- Fourteen of these, side by side, form the work table of a stud welding machine, between two covers 2836 mm apart.
- They lie on bearers that cross them, with centres 20, 1100 and 1920 mm from the front edge. A light rail at 280 mm touches them too, but gives way in mid-span. Each bearer's top has an 8 mm slot for M6 nuts.
- Bearer tops are 40 mm below the table's surface.
- Clamps and stops must be fixable anywhere from front to rear, with M6 nuts for an 8 mm slot, in rows no more than 105 mm apart.
- Worst load: 2000 N on one plank. All fourteen together under 150 kg.
- 560 a year, each reaching across the last bearer.

Clamping slots along the whole length suggest an extrusion, and 560 planks of 1940 mm make about 1090 m a year, enough to carry a die. Milling slots into plate would cost more each time and weigh more.

The section is 202 mm wide, so fourteen fill the table with 4 mm to spare at each side. An extrusion this wide can come out 1 mm over, though, and one die repeats its error: the set would then be 14 mm wider, with only 8 mm to spare in all. So the die's drawing must give the width as 202 +0.5/−2 mm. A 4 mm deck lies on two hollow ribs, 40 mm high in all, each with a slot on top. The slots come at 101 mm pitch, across the joints too.

With 2000 N midway between the bearers at 20 and 1100 mm, the moment is 540 N m. The section's second moment is about 25 cm⁴, which gives 60 MPa and 3 mm of sag. A plank weighs about 7.8 kg, the set 109 kg.

Two M6 screws hold each plank, one in each rib at opposite ends. Their heads drop through an 11 mm bore in the slot and seat on the rib's 3 mm floor, so the surface stays clear.

The model, in CadQuery:

```python
"""Table plank. z runs along it from its front edge, and y is up; the origin is at mid-width, 20 below the table's surface."""

import cadquery as cq

CLEAR = {3: 3.4, 4: 4.5, 5: 5.5, 6: 6.6, 8: 9}
SINK = {4: 8, 5: 10, 6: 11, 8: 13.5}
GRID, SLOT, LIP = 40, 8, 4.5
SLOT_DEEP, SLOT_WIDE, SLOT_FLOOR = 11, 20, 13.6
WEB = 3
SEAT = GRID - SLOT_DEEP  # from the plank's underside to the slot's floor
HALF = GRID / 2
DEPTH = 2200
BEARERS = (280, DEPTH / 2, DEPTH - 280)
PLANK_W = 202
PLANK_L = BEARERS[-1] + HALF

T_SLOT = [(SLOT / 2, 1), (-SLOT / 2, 1), (-SLOT / 2, -LIP), (-SLOT_WIDE / 2, -LIP), (-SLOT_WIDE / 2, (SLOT_WIDE - SLOT_FLOOR) / 2 - SLOT_DEEP),
          (-SLOT_FLOOR / 2, -SLOT_DEEP),
          (SLOT_FLOOR / 2, -SLOT_DEEP), (SLOT_WIDE / 2, (SLOT_WIDE - SLOT_FLOOR) / 2 - SLOT_DEEP), (SLOT_WIDE / 2, -LIP), (SLOT / 2, -LIP)]
PLANK_SEATS = [(HALF, PLANK_W / 4), (BEARERS[-1], -PLANK_W / 4)]  # z and x, on the ribs' floors


def plank_body():
    """A deck on two hollow ribs, each with a slot for the clamps."""
    deck = cq.Workplane("XY", origin=(0, HALF - 2, 0)).rect(PLANK_W, 4).extrude(PLANK_L)
    ribs = cq.Workplane("XY").rarray(PLANK_W / 2, 1, 2, 1).rect(SLOT_WIDE + 2 * WEB, GRID).extrude(PLANK_L)
    hollows = (
        cq.Workplane("XY", origin=(0, (WEB - SLOT_DEEP - 4) / 2, 0))
        .rarray(PLANK_W / 2, 1, 2, 1)
        .rect(SLOT_WIDE, SEAT - 4 - WEB)
        .extrude(PLANK_L)
    )
    slot = cq.Workplane("XY", origin=(0, HALF, 0)).polyline(T_SLOT).close().extrude(PLANK_L)
    return (
        deck.union(ribs)
        .cut(hollows)
        .cut(slot.translate((PLANK_W / 4, 0, 0)))
        .cut(slot.translate((-PLANK_W / 4, 0, 0)))
    )


plank = (
    plank_body()
    .copyWorkplane(cq.Workplane("ZX", origin=(0, HALF, 0)))
    .pushPoints(PLANK_SEATS)
    .cboreHole(CLEAR[6], SINK[6], GRID - WEB, GRID)
)

result = plank
```
